This shield closes the drive end of a motor that stands still inside a turning drum. It holds the rotor's front bearing, and its nose rests in a larger bearing that supports the motor. Heights count outward from the stator's end face.

- Stator: 90 mm across. Four M4 screws on a 48.5 mm radius, at 45° and every 90° on, come from the far end and reach +5; they must find their thread here.
- Winding head: 78 mm outside, 52 mm inside, up to 22.
- Rotor bearing: 8 x 22 x 7 mm, from 19.5 to 26.5. The rotor's air gap is 0.3 mm.
- Support bearing: 35 mm bore, from 33.5 to 47.5; it needs 2 mm of axial freedom and is entered blind.
- Turning shell: 107.2 mm bore, 105 mm beyond 22.
- Load: 200 N radially on the nose.
- Oil must reach the winding.
- 20,000 a year.

The shield joins three diameters on one axis, so it is die cast in aluminium and its seats are turned. The register, 4 mm deep over the stator, and the rotor bearing's seat are cut in one chucking. That protects the 0.3 mm air gap. The nose is then turned from the register.

The cup's bore is 84.6 mm at the mouth, which clears the winding head by 3.3 mm; the wall's draft narrows that to 2.6 mm at the head's top. Its floor is 3 mm thick and starts at 27. The bearing's hub reaches back inside the winding head, which saves length.

The nose is 34.94 mm across at most, so it slides in its bearing both cold and warm. Aluminium outgrows the bearing's steel by about 0.01 mm per metre and degree: a nose of 34.98 mm would use up its 0.02 mm of play at 57 degrees above room temperature, jam, and no longer move along. The winding's switch opens only at 130 °C; up to there the nose gains 0.039 mm on the ring, whose bore may also be 0.012 mm under size. Together they take 0.051 mm of the 0.06 mm of play, and leave 0.009 mm. The nose is hollow, with a 3 mm wall behind its lead. It starts at 31.5, which leaves the 2 mm of freedom, and runs 3 mm past the bearing as a tapered lead for blind entry.

Four ears, tapped M4, stay 1.1 mm clear of the shell. A web, 6 mm wide at its foot, joins each ear to the cup's wall up to +5. Without it, the ear would stand only 0.2 to 0.4 mm off the wall above +2, a slit too thin for the die's steel; beside the web that steel is at least 1.7 mm thick. Four windows of 15 mm in the floor let oil through to the winding.

CAD program (build123d, mm):

```python
"""Front shield."""

from math import cos, radians, sin
from build123d import *

NOSE_SLIP = 0.03  # on each side; the warm aluminium outgrows the bearing's steel
WALL = 3
NOSE_D = 35
NOSE_BEARING_W = 14
NOSE_LEAD = 3
NOSE_FLOAT = 2
STATOR_D = 90
ROTOR_BEARING_D = 22
ROTOR_BEARING_W = 7
ROTOR_BEARING_AT = 19.5
REGISTER, REGISTER_PLAY, SHIELD_BORE, SHIELD_D, SHIELD_RIM_D, SHIELD_H, SHIELD_HUB_D = 4, 0.03, 84.6, 89, 95, 30, 29
TIES = 4
TIE_D = 4
TIE_AT = 48.5
EAR_R = 4
EAR_TOP = 5
EAR_WEB = 6
WINDOW_D = 15
WINDOW_AT = 31
NOSE_STEP = 1.5
NOSE_STEP_D = 39
SHAFT_HOLE = 18
NOSE_L = NOSE_FLOAT + NOSE_BEARING_W + NOSE_LEAD
ROTOR_SEAT_END = ROTOR_BEARING_AT + ROTOR_BEARING_W
UP = (Align.CENTER, Align.CENTER, Align.MIN)


def polar(radius, angle):
    return radius * cos(radians(angle)), radius * sin(radians(angle))


def revolved(*corners):
    """A solid about z, from its section's corners: (r, z), or (r, z, fillet radius)."""
    with BuildPart() as solid:
        with BuildSketch(Plane.XZ) as section:
            Polygon(*[c[:2] for c in corners], align=None)
            for r, z, size in [c for c in corners if len(c) == 3]:
                fillet(section.vertices().sort_by_distance((r, z, 0))[0], size)
        revolve(axis=Axis.Z)
    return solid.part


def lean(depth):
    """How far a die casting's inside wall leans over its depth; an outside wall takes half."""
    return abs(depth) ** 0.5 / 6


def shield_cup(first_window=WINDOW_D):
    """A cup with register, ears, windows and a hub."""
    floor, hub = SHIELD_H - WALL, ROTOR_BEARING_AT - 0.5
    with BuildPart() as cup:
        add(revolved((0, hub), (SHIELD_HUB_D / 2, hub), (SHIELD_HUB_D / 2 + lean(floor - hub), floor, 1), (SHIELD_BORE / 2 - lean(floor), floor, 1.5), (SHIELD_BORE / 2, 0),
                     ((STATOR_D + REGISTER_PLAY) / 2, 0), ((STATOR_D + REGISTER_PLAY) / 2, -REGISTER), (SHIELD_RIM_D / 2 + 0.2, -REGISTER), (SHIELD_RIM_D / 2, 2),
                     (SHIELD_D / 2, 2, 0.8), (SHIELD_D / 2 - lean(SHIELD_H) / 2, SHIELD_H, 3), (0, SHIELD_H)))
        with BuildSketch(Plane.XY.offset(-REGISTER)):
            with PolarLocations(TIE_AT, TIES, 180 / TIES):
                Circle(EAR_R)
        extrude(amount=REGISTER + EAR_TOP, taper=2)
        with BuildSketch(Plane.XY.offset(1)):  # webs fill the slit between ears and wall, too thin for the die's steel
            with PolarLocations(TIE_AT, TIES, 180 / TIES):
                Rectangle(5, EAR_WEB, align=(Align.MAX, Align.CENTER))
        extrude(amount=EAR_TOP - 1, taper=2)
        with Locations((0, 0, -REGISTER)):
            Cylinder((STATOR_D + REGISTER_PLAY) / 2, REGISTER, align=UP, mode=Mode.SUBTRACT)
        for k, d in enumerate([first_window, *[WINDOW_D] * (TIES - 1)]):
            with Locations((*polar(WINDOW_AT, k * 360 / TIES), floor)):
                Cone(d / 2 - lean(WALL), d / 2, WALL, align=UP, mode=Mode.SUBTRACT)
    return cup.part


def shield_bore(seat_end, bore):
    r, hub = ROTOR_BEARING_D / 2, ROTOR_BEARING_AT - 0.5
    return [(r + 0.5, hub), (r, hub + 0.5), (r, seat_end), (bore / 2, seat_end)]


def shield_nose():
    """Corners of the nose, from its tip. It goes into the support bearing."""
    r, step = (NOSE_D - 2 * NOSE_SLIP) / 2, SHIELD_H + NOSE_STEP
    return [(r - 0.8, step + NOSE_L), (r, step + NOSE_L - NOSE_LEAD), (r, step)]


step, end, hollow = SHIELD_H + NOSE_STEP, SHIELD_H + NOSE_STEP + NOSE_L, NOSE_D / 2 - WALL
with BuildPart() as shield:
    add(shield_cup())
    add(revolved((hollow - lean(end - SHIELD_H), SHIELD_H), (hollow, end), *shield_nose(), (NOSE_STEP_D / 2 - 0.1, step), (NOSE_STEP_D / 2, SHIELD_H)))
    add(revolved((0, ROTOR_BEARING_AT - 0.5), *shield_bore(ROTOR_SEAT_END, SHAFT_HOLE), (SHAFT_HOLE / 2 + 0.3, SHIELD_H), (0, SHIELD_H)), mode=Mode.SUBTRACT)
    with PolarLocations(TIE_AT, TIES, 180 / TIES):
        Cylinder(TIE_D / 2, 2 * EAR_TOP, mode=Mode.SUBTRACT)

result = shield.part
```
